Needed: 60 plates a year, to carry a servo motor and a valve block over a gear case. Origin: motor axis at its seat; x right, y rearward; mm.

- Motor, shaft down: 130 square, 14 thick flange, pilot Ø110 × 5, four screws M8 × 25 on Ø145 at 45°; 16.5 kg. Its Ø60 pinion passes through.
- Gear case below: M8 threads (−64.8, −71.7), (49.2, −71.7), (−57.8, 35.3), (55.2, 35.3); Ø8 dowels (−57.8, −30.7), (55.2, −30.7).
- Valve block above, x −226.8 to −126.8, y −32.7 to 57.3: M6 screws at x −218.8 and −134.8, y −24.7 and 49.3; couplings, 22 across, from below at (−179.8, 12.3), (−138.8, 12.3).
- M32 × 1.5 gland: (−95.8, −28.7).
- Housing face: y −82.7.
- Cover, lowered over: inner walls x −231.8 and 108.2, y 79.3, stepping at 45° to 63.3 from x −108 to −124; front y −50.7 left of x −102.8. Its M5 screws, 7.5 down: left y −34.7, right y −52.7, back x −85.8 and 84.2.

Almost everything here is holes in one plane, so a flat plate does the job. It is 15 mm mild steel, laser cut and then drilled, tapped, bored for the motor's pilot and chamfered on a machining centre. The dowel holes are reamed last, through plate and gear case together.

The thickness comes from the threads. The motor's M8 × 25 screws reach 11 mm into it, and the cover's M5 screws enter its edge at mid-thickness.

The motor's pilot sits in a Ø110 counterbore 6 mm deep, and a Ø66 hole lets the pinion through. Two gear case screws lie under the motor's flange, so all four heads are sunk in 9 mm counterbores. The couplings pass through Ø24 holes, 1 mm clear all round. The plate closes the cover from below, so the right-hand hole ends flush with the valve block's edge; at Ø28 it would reach 2 mm past it and leave a slit 14 mm long, through which coolant could get in. The block can shift a little on its screws, so a bead of sealant goes along its foot there.

The outline follows the cover 2 mm inside its walls, and a foam strip can fill that gap. A 1.5 mm chamfer round the top edge leads the strip on as the cover comes down. Toward the housing the plate stands back 0.5 mm.

CAD program (build123d, mm):

```python
"""Motor plate.

It is drawn where it stands in the product: the brief's origin lies at x -459.2, y 290.7, z 342. z is up.
"""

from dataclasses import dataclass
from math import cos, radians, sin, tan
from build123d import *

AXIS_Z = 430  # the height from which the gears under the plate are laid out
FOAM_GAP = 2
HOUSING_Y = (-190, 208)
WHEEL_X = -494
WORM_CENTRES = 151
RADIAL_Z = 90
SHAFT_BEARING = (25, 52, 15)
SPUR_MODULE = 2
PINION_TEETH = 28
GEAR_TEETH = 40
TILT_IDLER_TEETH = 38
SPUR_WIDTH = 24
GEAR_LENGTH = 38
TILT_TEETH_Z = RADIAL_Z + SHAFT_BEARING[2] + GEAR_LENGTH - SPUR_WIDTH
TILT_TRAIN_ANGLE = 14
MOTOR_PILOT = (110, 5)
MOTOR_CIRCLE = 145
MOTOR_SHAFT = 55
MOTOR_PLATE_TOP = AXIS_Z - TILT_TEETH_Z - SPUR_WIDTH + MOTOR_SHAFT
MOTOR_PLATE_THICK, PLATE_GAP, PLATE_SETBACK, PLATE_CHAMFER = 15, FOAM_GAP, 0.5, 1.5  # a foam strip fills the gap to the cover, sealant that to the housing
MANIFOLD = (-686, -586, 258, 348)
MANIFOLD_HEIGHT = 60
VALVES_X = (-660, -618)
VALVE_Y = 303
SHEET = 2
HOOD_X = (-693, -566, -349)
HOOD_Y = (238, 356, 372)
PLATE_GLAND_AT = (-555, 262)
GLAND_THREAD = (32, 1.5)
LEFT, RIGHT, FRONT, BACK, DOWN, UP = (-1, 0, 0), (1, 0, 0), (0, -1, 0), (0, 1, 0), (0, 0, -1), (0, 0, 1)
PITCH = {3: 0.5, 4: 0.7, 5: 0.8, 6: 1, 8: 1.25, 10: 1.5, 12: 1.75, 16: 2}
CLEARANCE = {3: 3.4, 4: 4.5, 5: 5.5, 6: 6.6, 8: 9, 10: 11, 12: 13.5, 16: 17.5}
DRILL_POINT = 0.3  # of the diameter, at 118 degrees
COUNTERBORE = {4: 8, 5: 10, 6: 11, 8: 14, 10: 18, 12: 22, 16: 26}


def at_z(z):
    return Plane.XY.offset(z)


def polar(r, angle, centre=(0, 0)):
    return centre[0] + r * cos(radians(angle)), centre[1] + r * sin(radians(angle))


def corners(a0, a1, b0, b1, inset=0):
    return [(a0 + inset, b0 + inset), (a1 - inset, b0 + inset), (a1 - inset, b1 - inset), (a0 + inset, b1 - inset)]


def outline(points, radius=0):
    """A polygon whose corners are rounded; a third number at a point is that corner's own radius."""
    if sum(p[0] * q[1] - q[0] * p[1] for p, q in zip(points, points[1:] + points[:1])) < 0:
        points = points[::-1]
    ends, edges = [], []
    for before, here, after in zip(points[-1:] + points[:-1], points, points[1:] + points[:1]):
        p, r = Vector(here[:2]), here[2] if len(here) > 2 else radius
        u, v = (Vector(before[:2]) - p).normalized(), (Vector(after[:2]) - p).normalized()
        half = radians(u.get_angle(v)) / 2
        ends.append((p + u * r / tan(half), p + (u + v).normalized() * (r / sin(half) - r), p + v * r / tan(half), r))
    for (start, middle, end, r), following in zip(ends, ends[1:] + ends[:1]):
        if r:
            edges.append(Edge.make_three_point_arc(start, middle, end))
        if (following[0] - end).length > 1e-6:
            edges.append(Edge.make_line(end, following[0]))
    return Face(Wire(edges))


def inset(points, by, closed=True):
    """The line that runs at a distance on the left of the given one."""
    out = []
    for k, p in enumerate(points):
        legs = [(points[k - 1], p)] * (closed or k > 0) + [(p, points[(k + 1) % len(points)])] * (closed or k < len(points) - 1)
        normals = [Vector(a[1] - b[1], b[0] - a[0]).normalized() for a, b in legs]
        mitre = (normals[0] + normals[-1]) / (1 + normals[0].dot(normals[-1]))
        out.append((p[0] + by * mitre.X, p[1] + by * mitre.Y))
    return out


def turns_left(a, b, c):
    return (b[0] - a[0]) * (c[1] - b[1]) > (b[1] - a[1]) * (c[0] - b[0])


@dataclass(frozen=True)
class Holes:
    """Like holes: their mouths, the way into the metal, the drilled size, and what is done to them after."""
    name: str
    at: list
    way: tuple
    d: float
    depth: float
    through: bool = False
    tap: float = 0
    pitch: float = 0
    thread: float = 0
    head: tuple = ()  # counterbore: diameter, depth
    sink: float = 0  # countersink, 90 degrees
    reamed: bool = False
    pointed: bool = False  # the counterbore ends in the point of a twist drill

    def places(self, above=0):
        """Where a screw bears: on the mouth or on the floor of the counterbore."""
        sunk = (self.head[1] if self.head else 0) - above
        return [Plane(Vector(p) + Vector(self.way) * sunk, z_dir=-Vector(self.way)).location for p in self.at]


def tapped(name, size, at, way, thread, through=False, pitch=0, head=()):
    pitch = pitch or PITCH[size]
    return Holes(name, at, way, round((size - pitch) * 10 + 0.01) / 10, thread if through else thread + round(3 * pitch), through, size, pitch, thread, head)


def clear(name, size, at, way, depth, sunk=0, countersunk=False):
    return Holes(name, at, way, CLEARANCE[size], depth, True, head=(COUNTERBORE[size], sunk) if sunk else (), sink=2.24 * size * countersunk)


def doweled(name, d, at, way, depth, through=False):
    return Holes(name, at, way, d, depth, through, reamed=True)


def under(holes, depth):
    """The points that lie so far under the mouths of some holes."""
    return [tuple(Vector(p) + Vector(holes.way) * depth) for p in holes.at]


def drill(*tables, above=2):
    """Cuts tables of holes out of the piece that is being built."""
    cutters = []
    for holes in tables:
        steps = [s for s in (holes.head, (holes.tap, holes.thread), (holes.d, holes.depth + holes.through / 2)) if s and s[0]]
        if holes.through and holes.tap:
            steps = steps[:-2] + [(holes.tap, steps[-1][1])]
        points, z = [(0, -above)], -above
        if holes.sink:
            z = (holes.sink - steps[0][0]) / 2
            points += [(holes.sink / 2, -above), (holes.sink / 2, 0)]
        for d, depth in steps:
            points += [(d / 2, z), (d / 2, depth)]
            z = depth + holes.pointed * DRILL_POINT * (d - holes.d)
        cutter = Solid.revolve(Plane.XZ * outline(points + [(0, z)]), 360, Axis.Z)
        cutters.append([cutter.moved(Plane(p, z_dir=holes.way).location) for p in holes.at])
    for same in cutters:
        add(same, mode=Mode.SUBTRACT)


TILT_UNIT = Plane((WHEEL_X, 0, AXIS_Z), x_dir=DOWN, z_dir=RIGHT).location
WORM_IN_UNIT = Plane((0, WORM_CENTRES, 0), x_dir=BACK, z_dir=RIGHT).location
TILT_TRAIN = TILT_UNIT * WORM_IN_UNIT


def centres(*teeth):
    return SPUR_MODULE * sum(teeth) / 2


def placed(frame, points):
    return [tuple((frame * Pos(*p)).position) for p in points]


TILT_IDLER = polar(centres(GEAR_TEETH, TILT_IDLER_TEETH), TILT_TRAIN_ANGLE)
TILT_PINION = polar(centres(PINION_TEETH, TILT_IDLER_TEETH), TILT_TRAIN_ANGLE, TILT_IDLER)
TILT_IDLER_XY, TILT_MOTOR_XY = (p[:2] for p in placed(TILT_TRAIN, [TILT_IDLER, TILT_PINION]))
JACK_ANGLES = (45, 135, 225, 315)
SMALL_PLUG_THREAD = (14, 1.5)
GEAR_CASE_TOP = MOTOR_PLATE_TOP - MOTOR_PLATE_THICK
HOOD_BEND = 2
HOOD_LINE = [(HOOD_X[2], HOUSING_Y[1]), (HOOD_X[2], HOOD_Y[2]), (HOOD_X[1] - 2, HOOD_Y[2]), (HOOD_X[1] - 18, HOOD_Y[1]),
             (HOOD_X[0], HOOD_Y[1]), (HOOD_X[0], HOOD_Y[0]), (HOOD_X[1] + 2, HOOD_Y[0]), (HOOD_X[1] + 2, HOUSING_Y[1])]
HOOD_SCREW_Z = MOTOR_PLATE_TOP - MOTOR_PLATE_THICK / 2
HOOD_SCREW_HOLES = [clear("left screw", 5, [(HOOD_X[0], HOOD_Y[0] + 18, HOOD_SCREW_Z)], RIGHT, SHEET),
                    clear("back screws", 5, [(x, HOOD_Y[2], HOOD_SCREW_Z) for x in (-545, -375)], FRONT, SHEET),
                    clear("right screw", 5, [(HOOD_X[2], HOOD_Y[0], HOOD_SCREW_Z)], LEFT, SHEET)]


def hood_plan(by, setback=0):
    """The plan of the motor cover, so far inside the outside of its wall, and set back from the housing."""
    first, *line, last = inset(HOOD_LINE, by, False)
    radii = [max(HOOD_BEND + SHEET - by, HOOD_BEND) if turns_left(*three) else HOOD_BEND + by for three in zip(HOOD_LINE, HOOD_LINE[1:], HOOD_LINE[2:])]
    return outline([(first[0], first[1] + setback), *((*p, r) for p, r in zip(line, radii)), (last[0], last[1] + setback)])


def tip_d(teeth):
    return SPUR_MODULE * (teeth + 2)


MOTOR_PLATE_HOLES = clear("gear case screws", 8, [(x, y, MOTOR_PLATE_TOP) for x, y in ((-524, 219), (-410, 219), (-517, 326), (-404, 326))], DOWN, MOTOR_PLATE_THICK, 9)
MOTOR_PLATE_DOWELS = doweled("gear case dowels", 8, [(x, 260, MOTOR_PLATE_TOP) for x, _, _ in MOTOR_PLATE_HOLES.at[2:]], DOWN, MOTOR_PLATE_THICK, True)
MANIFOLD_TOP = MOTOR_PLATE_TOP + MANIFOLD_HEIGHT
SUPPLY_X = (sum(VALVES_X) / 2, MANIFOLD[1] - 12)  # tank, pressure
MANIFOLD_HOLES = clear("screws", 6, [(*p, MANIFOLD_TOP) for p in corners(*MANIFOLD, 8)], DOWN, MANIFOLD_HEIGHT, 6.5)
SUPPLY_PORTS = tapped("supply", SMALL_PLUG_THREAD[0], [(x, VALVE_Y, MOTOR_PLATE_TOP) for x in SUPPLY_X], UP, 11, pitch=SMALL_PLUG_THREAD[1])
MOTOR_PLATE_BORE = Holes("motor pilot", [(*TILT_MOTOR_XY, MOTOR_PLATE_TOP)], DOWN, tip_d(PINION_TEETH) + 6, MOTOR_PLATE_THICK, True, head=(MOTOR_PILOT[0], MOTOR_PILOT[1] + 1))
MOTOR_PLATE_PASSES = Holes("supply couplings", SUPPLY_PORTS.at, DOWN, 24, MOTOR_PLATE_THICK, True)  # no wider, or the right one opens beside the manifold
MOTOR_PLATE_TAPS = [tapped("motor screws", 8, [(*polar(MOTOR_CIRCLE / 2, a, TILT_MOTOR_XY), MOTOR_PLATE_TOP) for a in JACK_ANGLES], DOWN, MOTOR_PLATE_THICK, True),
                    tapped("manifold screws", 6, under(MANIFOLD_HOLES, MANIFOLD_HEIGHT), DOWN, MOTOR_PLATE_THICK, True)]
PLATE_GLAND_HOLE = tapped("gland", GLAND_THREAD[0], [(*PLATE_GLAND_AT, MOTOR_PLATE_TOP)], DOWN, MOTOR_PLATE_THICK, True, GLAND_THREAD[1])
MOTOR_PLATE_EDGE_TAPS = [tapped(holes.name, 5, under(holes, SHEET + PLATE_GAP), holes.way, 10) for holes in HOOD_SCREW_HOLES]


def motor_plate_outline():
    return at_z(GEAR_CASE_TOP) * hood_plan(SHEET + PLATE_GAP, PLATE_SETBACK)


with BuildPart() as plate:
    extrude(motor_plate_outline(), MOTOR_PLATE_THICK)
    chamfer(plate.edges().group_by(Axis.Z)[-1], PLATE_CHAMFER)  # the cover's strip slides on over it
    drill(MOTOR_PLATE_BORE, MOTOR_PLATE_PASSES, MOTOR_PLATE_HOLES, MOTOR_PLATE_DOWELS, PLATE_GLAND_HOLE, *MOTOR_PLATE_TAPS, *MOTOR_PLATE_EDGE_TAPS)

result = plate.part
```
